This is the outer skin round the chamber of a benchtop vacuum centrifuge, which keeps spills and fingers out. From the spindle's axis and the bench, it meets a base 330 wide at height 38, rests on a steel deck at 199, and lets through a chamber rim of 274 diameter, two hinge blocks of 10 × 28 at x ±143, y 141, and a lid hook that swings through a deck slot of 6 × 36 at x 147.5, y 96, all below a lid whose underside is at 206. A separate control panel closes the front between x -133 and 133, with M4 screws at heights of about 60 and 135 going through both into steel lugs; a sheet cover with its underside at 200.5 joins behind y 159 with M3 screws at x ±110, y 170; and a 2.5 mm wire must reach the lock at y 99, height 186, from the right. The yearly need is 2,000.

A curved skin with this many openings, at 2,000 a year, is a moulding: PC-ABS V0, 3 mm thick, with 0.6° of draft on the sides.

The top has a round opening of 276 for the rim, and windows 1 mm larger than the hinge blocks. Liquid on the top would run down through windows and hook slot onto the lock, so each has a kerb 1.5 wide and 1 high. The kerbs end at 203, 3 mm below the lid.

At the rear a tongue runs on under the sheet cover and shuts the seam. Two pads on it, 1.5 high, meet the cover at its screws. At the front, 3 mm flanges turn inward along both seams, so the panel's screws stay inside the body. The flange holes and the 3 mm hole for the wire lie across the mould's pull and are drilled afterwards.

The model, in FreeCAD:

```python
"""Housing."""

import FreeCAD as App
import Part
from FreeCAD import Vector
import math

X, Y, Z = Vector(1, 0, 0), Vector(0, 1, 0), Vector(0, 0, 1)

half_width, belt_z, top_z, wall, side_draft = 165, 38, 202, 3, 0.6
housing_rear = 160.5
tongue_rear = 175
front_line = [(-209, belt_z), (-207.5, 95), (-205, 130), (-199.5, 154), (-187, 175), (-168, 191), (-144, top_z)]
front_bow, top_bow, corner_r, edge_r = 14, 2, 33, 3
seam_x, seam_y, seam_splay = 133, -197, 1.2
joint_line = [(-172, belt_z), (-145, top_z)]  # rear edge of the front panel's flanges
lug_y = -176
lug_bolts = (22, 97)
deck_half = 160
deck_rear = 155
deck_z = top_z - wall
cover_t = 1.5
cover_front = 178
cover_screws = [(-110, 170), (110, 170)]
facet_tilt, facet_left, scoop_r = 35, -22, 22
facet = App.Placement(Vector(0, -183, 163), App.Rotation(X, 90 - facet_tilt))
rim_r = 137
hinge_x = 143
hinge_y = 145
hinge_w = 10
lock_y = 99
lock_z = 186
hook_x = 146
hook_t = 3
lean = math.tan(math.radians(side_draft))
seam = App.Placement(Vector(seam_x, seam_y, belt_z), App.Rotation(Z, -seam_splay) * App.Rotation(Y, side_draft))


def block(x0, x1, y0, y1, z0, z1):
    return Part.makeBox(x1 - x0, y1 - y0, z1 - z0, Vector(x0, y0, z0))


def rod(at, way, d, length):
    return Part.makeCylinder(d / 2, length, at, way)


def plan(half, front, bow, corner, rear, z):
    """The body seen from above: straight sides and a bowed front."""
    bow_r = (half**2 + bow**2) / (2 * bow)
    bow_centre = Vector(0, front + bow_r, z)
    x = half - corner
    y = bow_centre.y - math.sqrt((bow_r - corner) ** 2 - x**2)
    centre = Vector(x, y, z)
    out = (centre - bow_centre).normalize()
    end = centre + out * corner
    middle = centre + (out + X).normalize() * corner

    def left(v):
        return Vector(-v.x, v.y, v.z)

    side, back = Vector(half, y, z), Vector(half, rear, z)
    return Part.Wire([
        Part.LineSegment(left(side), left(back)).toShape(),
        Part.LineSegment(left(back), back).toShape(),
        Part.LineSegment(back, side).toShape(),
        Part.Arc(side, middle, end).toShape(),
        Part.Arc(end, Vector(0, front, z), left(end)).toShape(),
        Part.Arc(left(end), left(middle), left(side)).toShape(),
    ])


def body(inset):
    """The front body, inset from its skin, with the scoop for the controls."""
    line, sections = Part.BSplineCurve(), []
    line.interpolate([Vector(y, z, 0) for y, z in front_line])
    for k in range(13):
        at, way = line.getD1(line.parameterAtDistance(line.length() * k / 12, line.FirstParameter))
        way.normalize()
        z = {0: belt_z - inset, 12: top_z - inset}.get(k, at.y - inset * way.x)
        bow = top_bow + (front_bow - top_bow) * (at.x - front_line[-1][0]) / (front_line[0][0] - front_line[-1][0])
        sections.append(plan(half_width - inset - (z - belt_z) * lean, at.x + inset * way.y, bow, corner_r - inset, cover_front + inset, z))
    skin = Part.makeLoft(sections, True, False, False, 8)
    if inset < edge_r:
        top_edges = [e for e in skin.Edges if e.CenterOfMass.z > top_z - inset - 0.01 and e.CenterOfMass.y < cover_front - 1]
        skin = skin.makeFillet(edge_r - inset, top_edges)
    r = scoop_r + inset
    scoop = block(facet_left - r, 200, -80, 80, -inset, 60)
    corner = [e for e in scoop.Edges if e.CenterOfMass.x < facet_left - r + 0.01 and e.CenterOfMass.z < -inset + 0.01]
    scoop = scoop.makeFillet(r, corner)
    return skin.cut(scoop.transformed(facet.toMatrix()))


def front_bay(wider):
    """What lies between the two seams, in front of the joint."""
    (y0, z0), (y1, z1) = joint_line
    points = [(2 * y0 - y1, 2 * z0 - z1), (2 * y1 - y0, 2 * z1 - z0), (-400, 2 * z1 - z0), (-400, 2 * z0 - z1)]
    profile = Part.makePolygon([Vector(0, y, z) for y, z in points + points[:1]])
    side = block(-400, wider, -400, 400, -400, 400).transformed(seam.toMatrix())
    half = Part.Face(profile).extrude(Vector(200, 0, 0)).common(side)
    return half.fuse(half.mirror(Vector(0, 0, 0), X)).removeSplitter()


def behind_housing(gap=0):
    place = App.Placement(Vector(0, housing_rear + gap, belt_z), App.Rotation(X, side_draft))
    return block(-300, 300, 0, 300, -50, 300).transformed(place.toMatrix())


def lug_place(side):
    x = side * (seam_x + wall + (lug_y - seam_y) * math.tan(math.radians(seam_splay)))
    turn = App.Rotation(Z, 90 - side * (90 + seam_splay))
    return App.Placement(Vector(x, lug_y, belt_z), turn * App.Rotation(Y, side_draft))


def window(x, y, width, length):
    return Part.makePlane(width, length, Vector(x - width / 2, y - length / 2, top_z))


hook_slot = window(hook_x + hook_t / 2, lock_y - 3, hook_t + 3, 36)
hinge_windows = [window(side * hinge_x, hinge_y - 4, hinge_w + 1, 29) for side in (-1, 1)]
slots = [hook_slot, *hinge_windows]
holes = True

p = body(0)
p = p.cut(body(wall).cut(front_bay(wall)))
p = p.fuse(block(-deck_half - 1.5, deck_half + 1.5, deck_rear + 0.5, housing_rear, deck_z - wall, deck_z + 1)).removeSplitter()
p = p.cut([front_bay(0), behind_housing()])
p = p.fuse(block(-deck_half, deck_half, deck_rear + 1, tongue_rear, deck_z - wall, deck_z)).removeSplitter()  # a tongue shuts the seam, and carries the cover's seal
p = p.fuse([rod(Vector(x, y, deck_z), Z, 7.5, wall - cover_t) for x, y in cover_screws]).removeSplitter()

# kerbs keep spills out of the slots
p = p.fuse([s.makeOffset2D(1.5).extrude(Vector(0, 0, 1)) for s in slots]).removeSplitter()
p = p.cut([rod(Vector(0, 0, top_z + 1), -Z, 2 * (rim_r + 1), wall + 1)]
          + [s.translated(Vector(0, 0, 1)).extrude(Vector(0, 0, -wall - 1)) for s in slots])
p = p.cut([rod(Vector(x, y, top_z), -Z, 3.6, 2 * wall) for x, y in cover_screws])
if holes:
    p = p.cut([rod(Vector(-2 * wall, 0, z), X, 4.5, 3 * wall).transformed(lug_place(side).toMatrix())
               for side in (1, -1) for z in lug_bolts])
    p = p.cut(rod(Vector(half_width, lock_y, lock_z), -X, 3, 3 * wall))  # a wire of 2.5 pushes the bolt back

result = p.removeSplitter()
Part.show(result)
```
